A fitter on a platform lifts a 25 kg tap-off box onto overhead trunking by two handles, one on top and one on the left end. We want one design for both places.
- Either handle may have to take the whole weight for a moment: 250 N.
- Each place has two 5.5 mm holes, 100 mm apart. Wall and backing together are 4.6 mm thick on top and 3.4 mm at the left. The inside can be reached during assembly.
- The holes open into the box, which must stay IP55.
- Four fingers must fit: 80 mm wide and 20 mm deep at least.
- On top it may stand up to 80 mm off the box.
- It is used indoors at 35 °C, and knocks are likely.
- 4,000 handles a year.

A bow of bent steel rod is strong, cheap and comfortable enough for a short lift. I use S235 rod of 9.5 mm. Taken as a plain beam over 100 mm it sees 250 x 100 / 4 = 6,250 Nmm, or about 74 MPa.

The rod's ends are tapped M5, so the screws come from inside the box and nothing has to be welded on. The rod leaves 2.3 mm of wall round the thread. Each end stands on a 1 mm sealing washer, which keeps water out of the hole.

The bow's centreline rises 26.5 mm. With the washers, that leaves nearly 23 mm for the fingers, and 90 mm between the legs. The whole handle stands 32 mm off the box. The bends have a radius of 15 mm, which keeps 11.5 mm of each leg straight, enough for 9 mm of thread. Black powder coat goes on after tapping, with both holes plugged, as powder in the threads would jam the screws.

The part in build123d (millimetres):

```python
"""Carrying handle."""

from build123d import *

BOW_D = 9.525
BOW_SPAN = 100
BOW_H = 26.5
BOW_R = 15
BOW_TAP = 9
BOW_DRILL = 12


def both_sides(points):
    return [(-x, y) for x, y in reversed(points)] + points


with BuildPart() as p:
    with BuildLine(Plane.XZ):
        FilletPolyline(*both_sides([(BOW_SPAN / 2, BOW_H), (BOW_SPAN / 2, 0)]), radius=BOW_R)
    with BuildSketch():
        with Locations((-BOW_SPAN / 2, 0)):
            Circle(BOW_D / 2)
    sweep()
    with GridLocations(BOW_SPAN, 0, 2, 1):
        Hole(5 / 2, BOW_TAP)
        Hole(4.2 / 2, BOW_DRILL)

result = p.part
```
